- The white back cover of a serving robot, from above its lower skirt to partway up a rear pillar. Guests see it; staff wipe it daily.
- Datum: floor, centre plane (x) and mid-length seam (y, rearward).
- Below: the skirt ends at z = 141, and the trim of the sensor slot above it at z = 189. The trim's top edge carries the stub of its mould gate, up to 14 mm wide, at x = 0, y = 252. A round side light of 155.4 mm diameter is centred at y = 0, z = 165.
- Front: meets the front cover at y = 0.
- Load bay: the edge runs from z = 259 at y = 0 through z = 308 at y = 216 to z = 366 at y = 226, then straight up.
- Dark liners fasten to it from the bay at y = 219.5: (±133, 345), (±115, 490), (±102, 567).
- Top: an arch, springing at z = 578, half width 119, rise 62.
- Steel deck: underside z = 193.35, M3 threads at (±205, y = 90).
- A switch and a charge socket, 16 mm threads, at x = ±62, z = 228.
- Fitted from the rear. 4,000 a year.

A large curved cover with fixing points all over its inside suits injection moulding at 4,000 a year. A formed sheet would need every boss glued on. I choose ABS, 3 mm thick and painted white.

Everything draws straight to the rear. The flanks lean 1.5 degrees, and the six liner bosses point along the draw with 2.3 mm cored holes for thread-forming screws, so no slides are needed. The liners' screws go in from the bay, so no heads show on the back. Cored holes 10 mm deep would stop 5 to 7 mm short of the painted face, and such lumps on a 3 mm wall leave sink marks. So the holes are 12 mm deep at z = 490 and 567 and 13.5 mm at z = 345, which leaves about 3 mm. The bosses' own walls are still 2.3 mm thick at the root, over the usual limit of 60% of the shell's wall, so any faint marks that remain must be filled and sanded flat before painting.

Two level lugs reach under the deck. Their 3.4 mm slots open forward, so the shell slides on from behind and is then held by M3 screws from below. To draw, each lug runs back to where the flank curves in, and its draft thickens it from 2.4 to about 4.2 mm there, on a 3 mm wall. That leaves a sink line about 100 mm long on each flank, just above the lower edge, which must be filled and sanded flat before painting. The switch and socket need flat seats on a curved back, so each has a 32 mm round pad at y = 258 with a 16.2 mm hole. The mould can be fed through the switch's hole, which is drilled out afterwards. The edge at the foot of the load bay is bevelled, and the back has a raised field.

CAD program (CadQuery, mm):

```python
"""Rear shell."""

import math
import cadquery as cq

PLATE = 6.35
WALL, SKIN = 3, 2.4  # the shell's wall; its lugs and pads
ROOT = 0.75  # radius at the roots of the lugs
GAP = 0.3  # at the seams between covers
LEAN, DRAFT = math.tan(math.radians(1.5)), math.tan(math.radians(0.75))  # on show faces; on bosses and ribs
SHUT_OFF = math.tan(math.radians(5))  # where a mould's cavity shuts on its core
CLEAR = {3: 3.4, 4: 4.5, 5: 5.5, 6: 6.6}  # ISO 273 clearance holes
PILOT, PIN_DRAFT = {2.9: 2.3, 3.5: 2.8}, math.tan(math.radians(0.6))  # cored holes for thread-forming screws
SIDES = (1, -1)
FRONT_HULL = [(10, 199, 0, -242, 2.9, 53), (24, 206, 0, -247, 2.9, 58), (44, 216, 0, -255, 2.8, 65), (70, 228, 0, -263, 2.65, 67), (100, 236, 0, -273, 2.5, 62),
              (130, 239.5, 0, -282, 2.45, 42), (150, 240, 0, -281, 2.45, 25), (186, 240, 0, -278, 2.45, 0), (260, 239, 0, -278, 2.48, 0), (450, 234, 0, -277, 2.56, 0),
              (700, 220, 0, -269, 2.5, 0), (900, 210, 0, -261, 2.45, 0), (1040, 204, 0, -256, 2.45, 0), (1160, 199, 0, -252, 2.45, 0)]
REAR_HULL = [(10, 199, 0, 221, 3, 0), (24, 206, 0, 225, 3, 0), (44, 216, 0, 230, 3, 0), (70, 228, 0, 236, 3, 0), (100, 236, 0, 242, 3, 0), (130, 239.5, 0, 246, 3, 0),
             (150, 240, 0, 249, 3, 0), (186, 240, 0, 254, 3, 0), (260, 239, 0, 257, 2.95, 0), (330, 236, 0, 257.5, 2.85, 0), (410, 225, 0, 256, 2.8, 0),
             (490, 210, 0, 254, 2.8, 0), (590, 194, 0, 250.5, 2.8, 0), (670, 186, 0, 246, 2.8, 0)]
GATE_RELIEF = (14, 1.2, 0.8)
SLOT_Z = 165
SLOT_HALF = 24
RING_R = 78
BAY = [(-220, 366, -204.8, 366), (-218, 335, -202, 338), (-210, 308, -194, 316), (-194, 287, -181, 299), (-172, 274, -163, 287), (-145, 267, -141, 282),
       (-115, 263, -114, 281), (-60, 260, -60, 281), (0, 259, 0, 281), (60, 260, 60, 281), (120, 263, 119, 281), (150, 267, 147, 282), (178, 274, 169, 287),
       (200, 287, 189, 299), (216, 308, 203, 316), (224, 335, 212, 338), (226, 366, 215, 366)]
WELL_TOP, PILLAR_Y = BAY[0][1], BAY[-1][2]
BAY_BEVEL, BEVEL_ZS, LINER_INSET = (12, 4), (285, 345), 1.5  # width and depth of the white edge's bevel, which shrinks between two heights and ends 12 mm above them; the dark faces lie so far inside the white
REAR_ARCH_Z, REAR_ARCH = 578, (119, 62, 2.6)
PLATE_Z = 27
POST_H = 160
PLATE_TOP = PLATE_Z + PLATE
DECK_Z = PLATE_TOP + POST_H
DECK_TOP = DECK_Z + PLATE
SHELL_LUG = (205, 90)
PANEL_X, PANEL_Y, PANEL_Z, PANEL_HOLE = 62, 258, 228, 16.2  # switch and charge socket
BACK_PLATE, BACK_PLATE_Y, BACK_PLATE_Z = (42, 80), 259.5, 312  # the raised field on the back
PILLAR_SCREWS, WELL_SCREWS = [(s * x, z) for x, z in ((102, 567), (115, 490)) for s in SIDES], [(s * 133, 345) for s in SIDES]
X, Y, Z = cq.Vector(1, 0, 0), cq.Vector(0, 1, 0), cq.Vector(0, 0, 1)


def rod(at, way, length, d, taper=0.0):
    """A round bar from at along way; taper widens it as it goes."""
    at = cq.Vector(*at)
    if taper:
        return cq.Solid.makeCone(d / 2, d / 2 + taper * length, length, at, way)
    return cq.Solid.makeCylinder(d / 2, length, at, way)


def level(rows, at):
    """The row at any station, on curves that pass through the rows and never overshoot them."""
    k = max([0] + [i for i, row in enumerate(rows[:-1]) if row[0] <= at])
    rate = lambda i, j: (rows[i + 1][j] - rows[i][j]) / (rows[i + 1][0] - rows[i][0])

    def slope(i, j):
        p, q = rate(max(i - 1, 0), j), rate(min(i, len(rows) - 2), j)
        return 2 * p * q / (p + q) if p * q > 0 else 0

    h = rows[k + 1][0] - rows[k][0]
    t = (at - rows[k][0]) / h
    return [(1 + 2 * t) * (1 - t) ** 2 * rows[k][j] + t * (1 - t) ** 2 * h * slope(k, j) + t * t * (3 - 2 * t) * rows[k + 1][j] + t * t * (t - 1) * h * slope(k + 1, j)
            for j in range(1, len(rows[0]))]


def steps(a, b, count):
    return [a + (b - a) * k / count for k in range(count + 1)]


def bow(half, depth, n, lean=0.0, count=24):
    """Points of half a superellipse, from (half, 0) over (0, depth); its sides lean in for draft."""
    points = []
    for angle in steps(0, math.pi, count):
        c, s = math.cos(angle), abs(math.sin(angle))
        r = (abs(c) ** n + s ** n) ** (-1 / n)
        points.append(((half - lean * depth * r * s) * r * c, depth * r * s))
    return points


def spline(points, way=None, lean=0.0):
    """A smooth edge through points; with way, it leaves along way and comes back against it."""
    ends = None
    if way is not None:
        ends = [(way * s - X * lean) * (points[1] - points[0]).Length for s in SIDES]
    return cq.Edge.makeSpline(points, tangents=ends, parameters=[float(k) for k in range(len(points))], scale=False)


def contour(rows, z, inset=0.0):
    """The level curve of a body at height z, inset from its surface."""
    (half, _, crown, n, _), above = level(rows, z), level(rows, z + 0.01)
    steep = lambda j, value: inset * math.hypot(1, (above[j] - value) / 0.01)
    points = bow(half - steep(0, half), crown - steep(2, crown), n, LEAN)
    return spline([cq.Vector(u, v, z) for u, v in points], Y, LEAN)


def closed(edge, *corners):
    path = [edge.endPoint(), *corners, edge.startPoint()]
    return cq.Wire.assembleEdges([edge, *(cq.Edge.makeLine(a, b) for a, b in zip(path, path[1:]))])


def channel(outer, inner):
    return cq.Wire.assembleEdges([outer, cq.Edge.makeLine(outer.endPoint(), inner.endPoint()),
                                  inner, cq.Edge.makeLine(inner.startPoint(), outer.startPoint())])


def shell(rows, z0, z1, count, wall=WALL):
    return cq.Solid.makeLoft([channel(contour(rows, z), contour(rows, z, wall)) for z in steps(z0, z1, count)])


def filled(rows, z0, z1, count, inset=0.0):
    return cq.Solid.makeLoft([closed(contour(rows, z, inset)) for z in steps(z0, z1, count)])


def hull_x(y, z):
    """Half width of the white body at y, z."""
    half, _, crown, n, _ = level(FRONT_HULL if y < 0 else REAR_HULL, z)
    return (half - LEAN * abs(y)) * (1 - (y / crown) ** n) ** (1 / n)


def oval(size, n, cap, inset, z):
    """Outline of a full oval, inset, at height z; only its two ends are curved, so deep as cap."""
    points = bow(size[0] - inset, cap - inset, n)
    top, low = (spline([cq.Vector(u, s * (size[1] - cap + v), z) for u, v in points], Y * s) for s in SIDES)
    return channel(top, low)


def arch(z, size, y0, y1):
    """An arch that springs at z, with all that lies under it, drawn out from y0 to y1."""
    edge = spline([cq.Vector(u, y0, z + v) for u, v in bow(*size)], Z)
    wide = size[0] + 30
    outline = closed(edge, cq.Vector(-wide, y0, z - 600), cq.Vector(wide, y0, z - 600))
    return cq.Solid.extrudeLinear(cq.Face.makeFromWires(outline), Y * (y1 - y0))


def bay_stations(count=48):
    rows = [(k, *row) for k, row in enumerate(BAY)]
    return [level(rows, k) for k in steps(0, len(BAY) - 1, count)]


def bay_room(grow):
    """All that lies on the dark side of the seam, grown toward the white."""
    seam = [cq.Vector(-300, y, z) for y, z, _, _ in bay_stations()]
    ways = [Z * -1, *(b - a for a, b in zip(seam, seam[2:])), Z]
    edge = spline([p - X.cross(t).normalized() * grow for p, t in zip(seam, ways)])
    outline = closed(edge, edge.endPoint() + Z * 900, edge.startPoint() + Z * 900)
    return cq.Solid.extrudeLinear(cq.Face.makeFromWires(outline), X * 600)


def bevel_share(z):
    t = min(max((BEVEL_ZS[1] - z) / (BEVEL_ZS[1] - BEVEL_ZS[0]), 0), 1)
    return t * t * (3 - 2 * t)


def well_inset(z):
    """The well's edge lies just inside the bevel's."""
    return LINER_INSET + (BAY_BEVEL[1] + GAP - LINER_INSET) * bevel_share(z)


def bay_bevel(grow):
    """The two wedges that bevel the white edge round the foot of the load bay, grown into the wall."""
    seam = [cq.Vector(0, y, z) for y, z, _, _ in bay_stations(32)]
    on_hull = lambda p, inset=0.0: p + X * (hull_x(p.y, p.z) - inset)
    wires = []
    for before, p, after in zip(seam[:1] + seam, seam, seam[1:] + seam[-1:]):
        width, depth = BAY_BEVEL[0] * (1 + bevel_share(p.z)) / 2, well_inset(p.z) - GAP - max(p.z - BEVEL_ZS[1], 0) / 10
        edge, crease = on_hull(p, depth), on_hull(p - X.cross(after - before).normalized() * width)
        slope = crease - edge
        edge = edge - slope.cross(on_hull(after) - on_hull(before)).normalized() * grow
        near, far = edge - slope * 0.6, edge + slope * 1.5
        wires.append(cq.Wire.makePolygon([near, far, far + X * 20, near + X * 20], close=True))
    wedge = cq.Solid.makeLoft(wires)
    return [wedge, wedge.mirror("YZ")]


def bevel_lips():
    """The wall behind the bevel."""
    inside = filled(REAR_HULL, 220, WELL_TOP + 10, 4, WALL / 2)
    return [wedge.intersect(inside) for wedge in bay_bevel(WALL)]


def ring_seat():
    return rod((-300, 0, SLOT_Z), X, 600, 2 * RING_R)


def seam_gap():
    return cq.Workplane("XY", origin=(0, -50, 0)).box(600, 50 + GAP / 2, 400, centered=(True, False, False))


def fin(z, plan, land):
    """A level fin on the right flank of a cover that draws along y. plan: corners (x, distance from the seam); z: its underside.
    It thickens toward the wall, but for a flat land between two such distances."""
    tip = min(v for _, v in plan) - 1
    near, far = land
    edge = [(tip, (tip - near) * PIN_DRAFT), (near, 0), (far, 0), (far + 200, 200 * PIN_DRAFT)]
    wedge = (
        cq.Workplane("YZ")
        .polyline([(v, z - t) for v, t in edge] + [(v, z + SKIN + t) for v, t in edge[::-1]])
        .close()
        .extrude(300, both=True)
    )
    return cq.Workplane("XY", origin=(0, 0, z - 5)).polyline(plan).close().extrude(12).intersect(wedge)


def deck_lugs():
    """A shell's two lugs, which are screwed to the deck from below"""
    (x, y), z, r = SHELL_LUG, DECK_Z - SKIN, CLEAR[3] / 2
    # the fork opens toward the seam, and so leads the cover on
    fork = (
        cq.Workplane("XY", origin=(x, y, z - 1))
        .moveTo(r, 0)
        .threePointArc((0, r), (-r, 0))
        .lineTo(-r - 1, -10)
        .lineTo(r + 1, -10)
        .close()
        .extrude(5)
    )
    return (
        fin(z, [(x - 7, y - 9), (260, y - 9), (260, y + 170), (x - 9.5, y + 170)], (y + 1, y + 5))
        .intersect(filled(REAR_HULL, SLOT_Z, 230, 3, WALL / 2))
        .cut(fork)
        .mirror("YZ", union=True)
    )


def gate_relief(z):
    """Room in a cover's lower edge at that height, behind a lip, for the stub of its neighbour's gate.
    Its sides lean open, so that the mould shuts on a slope."""
    width, lip, depth = GATE_RELIEF
    grown = 2 * 2 * depth * SHUT_OFF
    return (
        cq.Workplane("XY", origin=(0, level(REAR_HULL, z)[2] - lip - WALL, z + depth))
        .rect(width, 2 * WALL)
        .workplane(offset=-2 * depth)
        .rect(width + grown, 2 * WALL + grown)
        .loft(ruled=True)
    )


def panel_pad(s, inset):
    return rod((s * PANEL_X, PANEL_Y - inset, PANEL_Z), Y * -1, 16, 32 - 2 * inset, LEAN)


def back_plate(inset):
    plate = cq.Solid.makeLoft([oval(BACK_PLATE, 3, 20, inset + u, z) for u, z in ((1, 0), (-1, -10))], True)
    return plate.moved(cq.Location(cq.Vector(0, BACK_PLATE_Y - inset, BACK_PLATE_Z), X, -90))


def together(shapes):
    return cq.Workplane("XY").newObject(shapes)


low = SLOT_Z + SLOT_HALF
top = REAR_ARCH_Z + REAR_ARCH[1] + 5
bosses = [(x, PILLAR_Y + 4.5, z) for x, z in PILLAR_SCREWS + WELL_SCREWS]
depths = [12] * len(PILLAR_SCREWS) + [13.5] * len(WELL_SCREWS)  # of their holes, which end about 3 mm short of the painted face, against sink marks
inside = filled(REAR_HULL, low, top, 10, WALL / 2)

part = cq.Workplane(obj=shell(REAR_HULL, low, top, 10)).union(together(bevel_lips()))
part = part.cut(together([bay_room(GAP), *bay_bevel(0), ring_seat(), seam_gap().val(), gate_relief(low).val()]))

over_arch = (
    cq.Workplane("XY", origin=(0, 200, REAR_ARCH_Z - 30))
    .box(400, 100, top + 5 - (REAR_ARCH_Z - 30), centered=(True, False, False))
    .cut(arch(REAR_ARCH_Z, REAR_ARCH, 190, 310))
)
part = part.cut(over_arch)

part = part.union(together(
    [rod(at, Y, 40, 6.3, DRAFT).intersect(inside) for at in bosses]
    + [panel_pad(s, 0).cut(inside) for s in SIDES]
    + deck_lugs().solids().vals()
))

# the long curved edges where the lugs meet the wall
part = (
    part.edges()
    .filter(lambda e: e.geomType() != "LINE" and e.Length() > 50 and low + 0.5 < e.Center().z < DECK_TOP)
    .fillet(ROOT)
)

part = part.union(together([back_plate(0).cut(inside)]))
part = part.cut(together(
    [rod(at, Y, depth, PILOT[2.9], -PIN_DRAFT) for at, depth in zip(bosses, depths)]
    + [panel_pad(s, SKIN) for s in SIDES]
    + [back_plate(WALL)]
))
part = part.cut(together([rod((s * PANEL_X, 250, PANEL_Z), Y, 15, PANEL_HOLE) for s in SIDES]))

result = part
```
